A lidar can only be screwed on from below, but it sits on a closed box that has no access from inside. This part joins the two. The datum is the lidar's axis, on top of the box's plate.

- Lidar: 102 mm across and 1.05 kg, with four M4 threads, 8 mm deep, on an 80 mm circle at 45°.
- Box: four M5 threads at (±66, ±40) mm, under a flat plate 4 mm thick. They take 30 mm screws from above and need 12 mm of engagement.
- The lidar must be removable without opening the box.
- Jolts of 5 g put about 50 N on the lidar; it must stay level for mapping.
- Outdoors, in rain and sun.
- Quantity: 50 a year.

The two sets of screws work from opposite sides. The lidar is screwed to the riser on the bench, from below; the riser then goes onto the box from above, with its screws outside the lidar's 102 mm.

That sets the size. A block 152 × 124 mm takes the outer holes, with its corners cut by 12 mm. Its thickness follows from the 30 mm screw: 30 - 4 - 12 = 14 mm.

Underneath, each M4 head sits in a pocket 8 mm deep, so the block lies flat on the plate. The 6 mm left above it gives an M4 × 12 screw 6 mm of thread in the lidar, short of the bottom of its 8 mm hole.

It is milled from 6061 plate in two set-ups and anodised black. Wide flat faces keep the lidar level. A 56 mm hole in the middle takes out 93 g and stays 8 mm clear of the pockets.

The model, in OpenSCAD:

```openscad
// Lidar riser.

$fn = 96;

FRONT = -1;
REAR = 1;
ENDS = [FRONT, REAR];
CLEAR_4 = 4.5;
CLEAR_5 = 5.5;
RISER = [152, 124, 14];
RISER_CORNER = 12;
RISER_SCREWS = [for (u = ENDS, v = ENDS) [u * 66, v * 40]];
RISER_WINDOW = 56;
LIDAR_PCD = 80;
LIDAR_SCREW_SEAT = 8;
eps = 0.01;

// Places on a pitch circle.
module ring(pcd, count, start = 0) {
    for (k = [0 : count - 1])
        rotate(start + 360 * k / count)
            translate([pcd / 2, 0])
                children();
}

module riser_outline() {
    hull() {
        square([RISER.x - 2 * RISER_CORNER, RISER.y], center = true);
        square([RISER.x, RISER.y - 2 * RISER_CORNER], center = true);
    }
}

module through_hole(d) {
    translate([0, 0, -eps])
        cylinder(d = d, h = RISER.z + 2 * eps);
}

module lidar_screw_hole() {
    through_hole(CLEAR_4);
    translate([0, 0, -eps])
        cylinder(d = 8, h = LIDAR_SCREW_SEAT + eps);
}

module riser() {
    difference() {
        linear_extrude(RISER.z)
            riser_outline();
        through_hole(RISER_WINDOW);
        for (at = RISER_SCREWS)
            translate(at)
                through_hole(CLEAR_5);
        ring(LIDAR_PCD, 4, 45)
            lidar_screw_hole();
    }
}

riser();
```
